The upper column of a delivery robot carries a small scanner head above people's shoulders. Datum: middle of its foot; −y faces the user.
- It stands on a milled aluminium block that sends up M5 screws on a 56 × 26 mm pattern, reaching 14 mm into the column.
- The head's seat lies 667 mm up and takes M5 screws on the same pattern, reaching 11 mm in. The head rises 88 mm above it.
- A plastic housing encloses the foot; its top opening is 75.8 × 44.8 mm with 17.4 mm corners.
- Seven cables come up through a 24 mm hole in the middle of the foot. Those for a screen, a camera and a button leave toward the user, 58 mm up, through a rubber grommet for a 20 mm hole in 2 mm sheet.
- Someone may knock the head with 100 N.
- No cable may show. 150 a year.

A column with cables inside and screws at both ends is what an extrusion does in one step. The 6063-T6 section is 75 × 44 mm with R17 corners and 2 mm walls, and it includes four screw ports. Sawing to 667 mm and tapping M5 16 mm deep at each end finishes the joints; a plain tube would need welded end plates.

The knock acts 755 mm above the foot and gives 75.5 N m. Across the shallow side the section modulus is about 7,300 mm³, so the stress is 10 MPa and the top moves by about 1.3 mm. At the cable hole, where the front wall is cut, it is about 11 MPa. The foot screws are the tighter point: the pair on the pulled side takes about 1 kN each, held by 14 mm of thread.

The one side hole is 20 mm across, 58 mm up in the front wall, and takes the grommet. The outside leaves 0.4 mm to the housing all round.

The part in build123d (millimetres):

```python
"""Pole."""

from build123d import *

TAP_DRILL = {3: 2.5, 4: 3.3, 5: 4.2, 6: 5, 8: 6.8}
MAST_TOP_Z = 994
POLE_W = 75
POLE_D = 44
POLE_R = 17
POLE_T = 2
POLE_TOP_Z = 1703
POLE_PORTS, POLE_PORT_D, POLE_TAP, POLE_EXIT = (56, 26), 9.5, 16, (58, 20)
ADAPTER_H = 42
POLE_L = POLE_TOP_Z - MAST_TOP_Z - ADAPTER_H
DOWN = (Align.CENTER, Align.CENTER, Align.MAX)


def blind(d, depth):
    """A flat-bottomed hole down from each current location."""
    Cylinder(d / 2, depth, align=DOWN, mode=Mode.SUBTRACT)


def column_section(width, depth, radius, wall, ports, port_d, thread):
    """A hollow extrusion with four screw ports."""
    with BuildSketch() as room:
        RectangleRounded(width - 2 * wall, depth - 2 * wall, radius - wall)
        with GridLocations(*ports, 2, 2):
            Circle(port_d / 2, mode=Mode.SUBTRACT)
        offset(amount=-1.5)
        offset(amount=1.5)
    with BuildSketch() as section:
        RectangleRounded(width, depth, radius)
        add(room.sketch, mode=Mode.SUBTRACT)
        with GridLocations(*ports, 2, 2):
            Circle(TAP_DRILL[thread] / 2, mode=Mode.SUBTRACT)
    return section.sketch


def pole_section():
    return column_section(POLE_W, POLE_D, POLE_R, POLE_T, POLE_PORTS, POLE_PORT_D, 5)


with BuildPart() as pole:
    extrude(pole_section(), POLE_L)
    with Locations(Rot(180, 0, 0), Pos(0, 0, POLE_L)):
        with GridLocations(*POLE_PORTS, 2, 2):
            blind(5, POLE_TAP)
    with Locations(Pos(0, -POLE_D / 2, POLE_EXIT[0]) * Rot(90, 0, 0)):  # for the screen's and the camera's cables
        blind(POLE_EXIT[1], 2 * POLE_T)

result = pole.part
```
